Two lithium pouch cells hang side by side under a circuit board in a small robot, and this piece holds them there. Each cell is 35 × 15 × 10 mm, weighs 9.8 g and has long edges rounded by 1.5 mm; their centre lines are 15.4 mm apart. The board's underside is 11.6 mm above the floor of the well they hang in, and the cells must not touch that floor. Their solder tabs leave at one end and may carry no weight. Board and cells have to come out together as one pack; 3,000 packs are built a year.

Pouch cells must not be squeezed or screwed, so I hang them on double-sided foam tape. It sticks to the board and to both cells at once, and it gives a little if a cell's face isn't quite flat.

Of the 11.6 mm depth the cells take 10 mm. Tape 1 mm thick leaves 0.6 mm of air under them. The tabs then bend up by just that 1 mm to reach the board.

The pad is 30 × 26 mm. Across the pair, its edges lie 13 mm from the middle, while the cells' flat faces run out to 13.7 mm, so all of the outer edge has something to stick to. Lengthwise it stops 2.5 mm short of the cells' ends and stays clear of the tabs. Each cell gets over 300 mm² of bond for 0.1 N of weight.

A steel-rule die cuts the outline cheaply. The 2 mm corner radii keep the corners from lifting.

The model, in build123d:

```python
"""Cell pad. Sticks on both faces: board and cells come out of the base as one pack."""

from build123d import *

PAD, PAD_R, PAD_T = (30, 26), 2, 1  # foam tape by which the cells hang under their board
QUADRANTS = [(1, 1), (-1, 1), (-1, -1), (1, -1)]


def outline(corners):
    """A face through corners (x, y) or (x, y, radius)."""
    if sum(a[0] * b[1] - a[1] * b[0] for a, b in zip(corners, corners[1:] + corners[:1])) < 0:
        corners = corners[::-1]
    with BuildSketch() as sketch:
        with BuildLine():
            FilletPolyline([c[:2] for c in corners], radius=[c[2] if len(c) > 2 else 0 for c in corners], close=True)
        make_face()
    return sketch.sketch.face()


def rounded(width, height, radius, at=(0, 0)):
    return outline([(at[0] + i * width / 2, at[1] + j * height / 2, radius) for i, j in QUADRANTS])


with BuildPart() as pad:
    extrude(rounded(*PAD, PAD_R), PAD_T)

result = pad.part
```
